Control wires reach a drawout breaker through sliding contacts. This is the breaker's half of one contact. Datum: y rearward from the breaker's face; z = 0 on the moulded tooth that supports the piece.

- Plug wall: y = 100 to 103, with a slot 4.8 x 0.5 mm at z = 0. The piece goes in from behind and must stay put.
- The tooth runs on behind the wall to y = 150, in a tunnel 7 mm wide. Its top falls rearward by 0.5° of draft: 0.2 mm by y = 125.
- Mating strip: 6 mm wide, 40 mm long, underside at z = 3.5. Its front edge stands at y = 109 connected, 141 at test and 159 disconnected. Touch it from test to connected, and be clear at disconnected.
- Contact force: at least 1 N.
- Front end at y = 77: a push-on tab 4.8 x 0.5 to IEC 61210.
- 10 A, 250 V.
- 36,000 a year.

One strip, 4.8 x 0.5 mm, can be tab, conductor and spring at once. At 10 A its 2.4 mm² carries 4.2 A/mm².

From y = 125 it rises off the tooth to a crest at 146, then dips to its tip at 150. So it touches at test and is 9 mm clear at disconnected. The dipped tip slides under the strip's edge.

Free, the crest stands about 1.9 mm above the strip's underside. A tongue of 21 mm, clamped at its root, would press with 3.4 N; as the flat part behind it lifts a little too, about 1.9 N would remain on a level tooth. But the tooth's draft lets the root sink 0.2 mm before it bears. That takes nearly 0.5 mm off the crest's deflection and leaves 1.4 N. With a crest 0.4 mm lower, hardly more than 1.0 N would be left, and stock only 0.01 mm thin would fall below the 1 N asked for; with this one, stock 0.04 mm thin still gives 1.1 N. The free tip lies 0.4 mm below the strip's underside, so that it doesn't butt against the edge.

Barbs 0.3 mm proud lock in front of the plug's wall, and a shoulder 0.6 mm proud stops behind it. The tab has bevelled corners and a 1.4 mm detent hole for the receptacle.

Phosphor bronze in spring-hard strip keeps its force and conducts well enough. It is formed in a progressive die, then silvered for the sliding contact.

The model, in build123d:

```python
"""Plug leaf."""

import math
from functools import cache
from build123d import *

def polar(centre, radius, angle):
    return (centre[0] + radius * math.cos(math.radians(angle)), centre[1] + radius * math.sin(math.radians(angle)))


def heading(a, b):
    return math.degrees(math.atan2(b[1] - a[1], b[0] - a[0]))


def both(half):
    """A symmetrical outline from its right half."""
    return [*half, *[(-x, *rest) for x, *rest in reversed(half)]]


def corners(points):
    """Each corner of an outline: its place, its radius, the heading into it and the turn that it makes."""
    for before, here, after in zip([points[-1], *points], points, [*points[1:], points[0]]):
        way = heading(before, here)
        yield here[:2], here[2] if len(here) > 2 else 0, way, (heading(here, after) - way + 180) % 360 - 180


SLIP = 0.1  # between the barbs and the plug's wall
STRIP_Z = 371
PLUG_Y = (66, 103)
LEAF_W, LEAF_T, LEAF_Z, LEAF_Y, LEAF_RISE = 4.8, 0.5, 367.5, (77, 146), 2  # the rise makes up for the draft of the tooth under the root
TAB_LEAD = 0.9
TAB_DETENT = 3.2
TAB_DETENT_D = 1.4
PLUG_BACK, LEAF_BARB, LEAF_SHOULDER = 3, 0.3, 0.6  # the wall that holds the leaves, and what stands out on each side of it
LEAF_ROOT = 125
LEAF_TIP = 150
CUT = Mode.SUBTRACT
PLANES = {"x": lambda at: Plane.YZ.offset(at), "y": lambda at: Plane.XZ.offset(-at), "z": lambda at: Plane.XY.offset(at)}
RIGHT = (1, 0, 0)
REAR = (0, 1, 0)
UP = (0, 0, 1)
AXES = {"x": RIGHT, "y": REAR, "z": UP}


def outline(points):
    """A face through corners (u, v) or (u, v, radius)."""
    if sum(turn for *_, turn in corners(points)) < 0:
        points = points[::-1]
    runs = []
    for at, r, way, turn in corners(points):
        half = math.radians(abs(turn) / 2)
        crown = polar(at, r / math.cos(half) - r, way + turn / 2 + math.copysign(90, turn))
        runs.append([polar(at, -r * math.tan(half), way), crown, polar(at, r * math.tan(half), way + turn)] if r else [at])
    edges = []
    for run, following in zip(runs, [*runs[1:], runs[0]]):
        edges += [Edge.make_three_point_arc(*run)] if len(run) > 1 else []
        edges += [Edge.make_line(run[-1], following[0])] if math.dist(run[-1], following[0]) > 1e-6 else []
    return Face(Wire(edges))


def prism(axis, points, start, end, mode=Mode.ADD):
    extrude(PLANES[axis](start) * outline(points), amount=end - start, dir=AXES[axis], mode=mode)


def rounds(axis, d, centres, start, end, mode=Mode.ADD, draft=0):
    """Bosses or holes along an axis, d across at start."""
    length, way = abs(end - start), Vector(AXES[axis]) * math.copysign(1, end - start)
    seats = [Plane(PLANES[axis](start).from_local_coords(c), z_dir=way) for c in centres]
    small = d / 2 - length * math.tan(math.radians(draft))
    add([Solid.make_cone(d / 2, small, length, seat) if draft else Solid.make_cylinder(d / 2, length, seat) for seat in seats], mode=mode)


def bores(axis, d, centres, start, end, draft=0):
    rounds(axis, d, centres, start, end, CUT, draft)


def folded(axis, path, start, end, t, r=None):
    """Sheet of thickness t bent along its middle line path, with the inside radius r (t if not given)."""
    r, ways = r or t, [heading(a, b) for a, b in zip(path, path[1:])]
    faces = {1: [], -1: []}
    for at, way, onward in zip(path, [ways[0], *ways], [*ways, ways[-1]]):
        turn = (onward - way + 180) % 360 - 180
        for hand, face in faces.items():
            face.append((*polar(at, hand * t / 2 / math.cos(math.radians(turn / 2)), way + turn / 2 + 90), 0 if abs(turn) < 1e-6 else r if hand * turn > 0 else r + t))
    prism(axis, faces[-1] + faces[1][::-1], start, end)


@cache
def make_plug_leaf():
    """The crest stands higher than its terminal strip, which presses it down with 1.4 N. Barbs and a shoulder hold it in the plug's rear wall."""
    low, high = LEAF_T / 2, STRIP_Z + LEAF_RISE - LEAF_Z - LEAF_T / 2
    half, barb, shoulder = LEAF_W / 2, PLUG_Y[1] - PLUG_BACK - SLIP, PLUG_Y[1]
    with BuildPart() as leaf:
        folded("x", [(LEAF_Y[0], low), (LEAF_ROOT, low), (LEAF_Y[1], high), (LEAF_TIP, high - 2.4)], -half, half, LEAF_T, 1.5)
        prism("z", both([(half, barb - 3), (half + LEAF_BARB, barb)]), 0, LEAF_T)
        prism("z", both([(half + LEAF_SHOULDER, shoulder), (half + LEAF_SHOULDER, shoulder + 3)]), 0, LEAF_T)
        chamfer(leaf.edges().filter_by(Axis.Z).group_by(Axis.Y)[0], TAB_LEAD)
        bores("z", TAB_DETENT_D, [(0, LEAF_Y[0] + TAB_DETENT)], 0, LEAF_T)
    return leaf.part


result = make_plug_leaf()
```
